A robot's cast shoulder bends from an upright Ø248 column into a level Ø228 barrel, and has an oval service opening on the outside of the bend. Its cover must continue the casting's surface, which is supplied as data, survive knocks in rental use, and come off without tools that a depot lacks. Take the crossing of the two axes as datum: the middle of the rim lies 21 mm behind it and 57 mm below, and the cover comes off backward, 23° above level. Lengthwise the rim follows a 330 mm radius centred outside the arm. A foam gasket fills 1.3 mm on the rim and pushes with about 40 N. Inside are four lugs with notches 13.5 mm wide and 2.5 mm deep, 95 mm either side of the middle at 90 mm up the rim, and 102 mm either side at 45 mm down; their undersides lie 16 mm below the rim. 400 are needed a year.

I cut the dome from the shoulder's own surface, so it runs on without a step, and give it a 3 mm wall. PC-ABS takes knocks and bends enough for snap hooks, and moulding forms those hooks in the same shot.

Four hooks, 10 mm wide, reach under the lugs. Each holds about 40 N, so 160 N in all against the gasket's 40. To pass a lug, the 0.7 mm barb bends a neck about 2.2 mm thick and 13 mm long, a strain of 1.5 × 2.2 × 0.7 / 13² = 1.4%. The barb slopes both ways, so the cover lets go when it is prised at its seam.

The root of each hook is a stiff post that hangs from the dome, with a thin rib to the rim. A slide in the mould forms neck and barb. At the rim's widest place is a small upright flat, 2.5 mm high, where the gate can be cut off cleanly.

The part in CadQuery (millimetres):

```python
"""Shoulder cover. The origin is the middle of the rim, not the crossing of the axes; z is the way the cover comes off, and x runs down the rim.
J1 to J6 are the arm's joints, counted from its foot: J1 turns about the column's axis and J2 about the barrel's."""

import math
import cadquery as cq


def sin(angle):
    return math.sin(math.radians(angle))


def cos(angle):
    return math.cos(math.radians(angle))


Z = cq.Vector(0, 0, 1)
SHOULDER_HEIGHT = 440  # floor to J2
GAP = 1  # between two links
BASE_HEIGHT = 157
COLUMN = SHOULDER_HEIGHT - BASE_HEIGHT - GAP  # J2 down to the shoulder's lower mouth
BARREL = 142  # centre plane to the J2 and J3 mouths
R_J1, R_J2 = 124, 114  # the skin at each seam
SKIN = [
    (R_J1, -COLUMN, -R_J1, -COLUMN, 50, R_J1, 2), (R_J1, -225, -R_J1, -214, 50, R_J1, 2),
    (R_J1, -165, -R_J1, -128, 50, R_J1, 2), (R_J1, -130, -R_J1, -28, 51, 123, 2), (125, -118, -104, 65, 56, 116, 2),
    (130, -R_J2, -31, 116, 54, R_J2, 2), (136, -R_J2, 71, R_J2, 50, R_J2, 2), (BARREL, -R_J2, BARREL, R_J2, 50, R_J2, 2)]
SECTIONS = 22
RUN_OUT = 10  # the skin goes on past each mouth, which is machined
COVER_WALL = 3
GATE_FLAT = 2.5  # height of a small upright flat on each cover's rim, where the gate is cut off
SEAM = 1.3
SHOULDER_COVER = dict(at=(-21, -57), way=157, arc=330, seam=SEAM, hooks=((-90, 95), (45, 102)))
HOOK = dict(width=10, thick=2.1, barb=0.7, play=0.15, step=3.5, catch=16, nose=4, ramp=63, rib=1.4)
LUG = dict(notch=2.5)


def polar(r, angle, z=0):
    return cq.Vector(r * cos(angle), r * sin(angle), z)


def steered(rows, t):
    """The section at t, from 0 to 1, of the smooth curve that the rows steer."""
    spans = len(rows) - 3
    knots = [0] * 3 + list(range(spans + 1)) + [spans] * 3
    t = min(max(t, 0), 1) * spans
    k = min(int(t), spans - 1)
    near = [list(row) for row in rows[k:k + 4]]
    for level in (1, 2, 3):
        for i in range(3, level - 1, -1):
            f = (t - knots[k + i]) / (knots[k + i + 4 - level] - knots[k + i])
            near[i] = [a + (b - a) * f for a, b in zip(near[i - 1], near[i])]
    return near[3]


def skin_section(rows, t, wall):
    """The upper half of a link's outline at t, or of the room inside a wall."""
    def marks(t):
        xi, yi, xo, yo, widest, half, full = steered(rows, t)
        inner, outer = cq.Vector(xi, yi, 0), cq.Vector(xo, yo, 0)
        return inner, outer, inner + (outer - inner) * (widest / 100), half, full

    (inner, outer, middle, half, full), before, after = marks(t), marks(t - 1e-6), marks(t + 1e-6)
    across = (outer - inner).normalized()
    inward = [(after[k] - before[k]).normalized().cross(Z) for k in (0, 1)]
    inner = inner + inward[0] * math.copysign(wall, inward[0].dot(across))
    outer = outer - inward[1] * math.copysign(wall, inward[1].dot(across))
    across = (outer - inner).normalized()
    middle = inner + across * (middle - inner).dot(across)
    half -= wall * math.hypot(1, (after[3] - before[3]) / (after[2] - before[2]).Length)
    points = []
    for angle in range(0, 181, 15):
        reach, n = (inner - middle, full) if cos(angle) > 0 else (middle - outer, 2)
        swell = (abs(cos(angle)) ** n + abs(sin(angle)) ** n) ** (-1 / n)
        points.append(middle + (reach * cos(angle) + Z * (half * sin(angle))) * swell)
    rise = Z * (half * math.radians(15))
    return cq.Edge.makeSpline(points, tangents=[rise, rise * -1], parameters=list(range(13)), scale=False)


def skin(wall=0):
    """A link's outer body, lofted through evenly spaced sections, or the room inside a wall."""
    rows = [list(row) for row in SKIN]
    for end, neighbour in ((rows[0], rows[1]), (rows[-1], rows[-2])):
        way = (cq.Vector(*end[:2]) - cq.Vector(*neighbour[:2])).normalized() * (RUN_OUT + wall)
        end[:4] = end[0] + way.x, end[1] + way.y, end[2] + way.x, end[3] + way.y
    fine = [steered(rows, k / 600) for k in range(601)]
    run = [0]
    for a, b in zip(fine, fine[1:]):
        run.append(run[-1] + math.dist(a[:2], b[:2]) + math.dist(a[2:4], b[2:4]))
    stops = [min(range(601), key=lambda k: abs(run[k] - run[-1] * i / (SECTIONS - 1))) / 600 for i in range(SECTIONS)]
    sections = [skin_section(rows, t, wall) for t in stops]
    loft = cq.Solid.makeLoft([cq.Wire.assembleEdges([edge]) for edge in sections])
    upper = next(face for face in loft.Faces() if face.geomType() == "BSPLINE")
    ends = [cq.Face.makeFromWires(cq.Wire.assembleEdges([edge, edge.mirror("XY")])) for edge in (sections[0], sections[-1])]
    return cq.Solid.makeSolid(cq.Shell.makeShell([upper, upper.mirror("XY"), *ends]))


def rim_frame(cover):
    """A cover's place on its link: z is the way it comes off, x runs along the rim and y across the link."""
    return cq.Location(cq.Plane((*cover["at"], 0), polar(1, cover["way"] + 90), polar(1, cover["way"])))


def rim_height(cover, x):
    return cover["arc"] - math.sqrt(cover["arc"] ** 2 - x * x)


def beyond(cover, lift=0):
    """All that lies more than lift outside the rim of a cover's opening."""
    return cq.Workplane("XZ", origin=(0, 200, cover["arc"])).circle(cover["arc"] - lift).extrude(400)


def skin_at(cover, wall=0):
    """The link's skin as seen from the cover."""
    return skin(wall).moved(rim_frame(cover).inverse)


def rim_outline(cover, outside, lift=0, count=30):
    """Points along half the opening, where the skin meets the rim, from the end at +x."""
    dome = cq.Workplane(obj=outside).intersect(beyond(cover, lift))
    rim = max((f for f in dome.faces().vals() if f.geomType() != "BSPLINE"), key=lambda f: f.Area())
    fine = sorted((p for e in rim.Edges() for p in e.positions([k / 400 for k in range(401)]) if p.y > -1e-4), key=lambda p: -p.x)
    run = [0]
    for a, b in zip(fine, fine[1:]):
        run.append(run[-1] + math.hypot(b.x - a.x, b.y - a.y) + 30 * abs(math.atan2(abs(b.y), b.x) - math.atan2(abs(a.y), a.x)))
    half = [fine[min(range(len(fine)), key=lambda k: abs(run[k] - run[-1] * i / count))] for i in range(count + 1)]
    return [(p.x, abs(p.y)) for p in half]


def hook_places(cover):
    """Each snap hook's place on the rim; y points at the wall, and y = 0 is the floor of the lug's notch."""
    return [cq.Location((x, side * (span + LUG["notch"]), rim_height(cover, x)), (0, 0, 1), 90 - 90 * side)
            for x, span in cover["hooks"] for side in (1, -1)]


def hook_post(cover, top=150):
    """The stiff root of a snap hook, which hangs from the cover's dome, and the rib that ties it to the cover's rim."""
    outer, inner, half = HOOK["barb"], -HOOK["play"] - HOOK["thick"], HOOK["width"] / 2
    foot = -HOOK["catch"] - HOOK["nose"]

    def lean(z):
        return (z - foot) * math.tan(math.radians(0.55))

    def outline(z, y):
        x, back = half + lean(z), inner - lean(z)
        return cq.Wire.makePolygon([(-x, back, z), (x, back, z), (x, y, z), (-x, y, z)], close=True)

    def web(z, x):
        return cq.Wire.makePolygon([(-x, 0, z), (x, 0, z), (x, 30, z), (-x, 30, z)], close=True)

    rib = cq.Solid.makeLoft([web(cover["seam"] + 1, HOOK["rib"] / 2 - 0.2), web(top - 1, HOOK["rib"] / 2 + 1.3)], True)
    post = cq.Solid.makeLoft([outline(foot, outer), outline(top, outer + lean(top))], True)
    return cq.Workplane(obj=post).union(rib)


def hook_relief(reach=3):
    """What the mould's slide takes out of that post to leave a springy neck and a barb with a ramp each way."""
    neck, catch, tip = -HOOK["play"], -HOOK["catch"] - 0.05, -HOOK["catch"] - HOOK["nose"]
    barb, step = HOOK["barb"], HOOK["step"]
    ramp = [(y, catch - y * cos(HOOK["ramp"]) / sin(HOOK["ramp"])) for y in (neck, barb)]
    side = [(neck, -step), *ramp, (barb, catch - 1), (neck - 0.6, tip), (neck - 0.6, tip - 2), (reach, tip - 2), (reach, -step)]
    return cq.Workplane("YZ", origin=(-HOOK["width"], 0, 0)).polyline(side).close().extrude(2 * HOOK["width"])


def hooks(cover):
    hook = hook_post(cover).cut(hook_relief()).val()
    room = skin_at(cover, COVER_WALL / 2)
    return [cq.Workplane(obj=hook.moved(at)).intersect(room) for at in hook_places(cover)]


def gate_place(cover, outside):
    """The middle of the gate's flat, at the rim's widest place."""
    return [round(v, 1) for v in max(rim_outline(cover, outside, cover["seam"] + GATE_FLAT, 120), key=lambda p: p[1])]


def beside_gate(cover, outside):
    y = gate_place(cover, outside)[1]
    return cq.Workplane("XY").box(600, 200 - y, 200, centered=(True, False, True)).translate((0, y, 0))


def make_cover(cover):
    """An oval dome cut from its link's skin."""
    outside = skin_at(cover)
    dome = (
        cq.Workplane(obj=outside)
        .intersect(beyond(cover, cover["seam"]))
        .cut(beside_gate(cover, outside))
        .cut(skin_at(cover, COVER_WALL))
    )
    for hook in hooks(cover):
        dome = dome.union(hook)
    return dome


result = make_cover(SHOULDER_COVER)
```
